- The sliding member of a lander leg's main strut; it pushes a piston onto a crush cartridge and shows a switch that the leg has touched down.
- Datum: the rod's upper end, against the piston's shoulder. The foot fitting's shoulder is at 486 mm.
- Plugs of 30.8 mm fill both ends, 30 mm deep at the piston and 15 mm at the foot.
- A gland with a 36.3 mm bore guides it.
- With the leg extended, an M12 proximity switch faces the rod at 12.5 mm, its face 20 mm from the axis. It sees metal within 3 mm, and must change within the first 12 mm of travel.
- Load: 5 kN of thrust; the strut's pins are 964 mm apart.
- Three a year.

Gland and plugs call for a tube of 36 x 2.5 mm, and drawn 6061-T6 comes in that form; it is sawn to 486 mm and drilled once. As a column over the strut's full 964 mm, this section buckles at about 27 kN, five times the thrust.

The switch needs a change of gap. A 14 mm window in one wall, centred at 12.5 mm, is a little wider than the switch's face. Through it the switch looks at the piston's plug, 4.6 mm away, and stays off. As the leg gives, the solid wall slides under it, 2 mm away, and switches it on; the wall reaches the switch's middle after 7 mm. The window costs 14 x 2.5 mm of section and raises the stress there from 19 to 22 MPa.

The model, in build123d:

```python
"""Strut rod, drawn upside down: its upper end lies at z = 0, and +Z runs down to the foot.

In flight the contact switch looks into the window; after 7 mm of the free travel the wall reaches the switch's middle.
"""

from build123d import *

ROD_D = 36
ROD_T = 2.5
GLAND_L = 45
GLAND_LAP = 20
GLAND_SWITCH_Z, ROD_WINDOW, FREE_TRAVEL = (GLAND_L - GLAND_LAP) / 2, 14, 12  # standing, the leg has used up its free travel
ROD_L = 474 + FREE_TRAVEL
UP = (0, 0, 1)
ON = (Align.CENTER, Align.CENTER, Align.MIN)


def at(origin, z=UP, x=None):
    return Plane(origin, x_dir=x, z_dir=z).location


def holes(places, diameter, depth=None):
    """Holes down from each place; through all without a depth."""
    with Locations(*places):
        Hole(diameter / 2, depth)


def tube(diameter, wall, length):
    """Round tube along Z from 0."""
    Cylinder(diameter / 2, length, align=ON)
    Cylinder(diameter / 2 - wall, length, align=ON, mode=Mode.SUBTRACT)


with BuildPart() as rod:
    tube(ROD_D, ROD_T, ROD_L)
    holes([at((ROD_D / 2, 0, GLAND_SWITCH_Z), (1, 0, 0))], ROD_WINDOW, ROD_D / 2)

result = rod.part
```
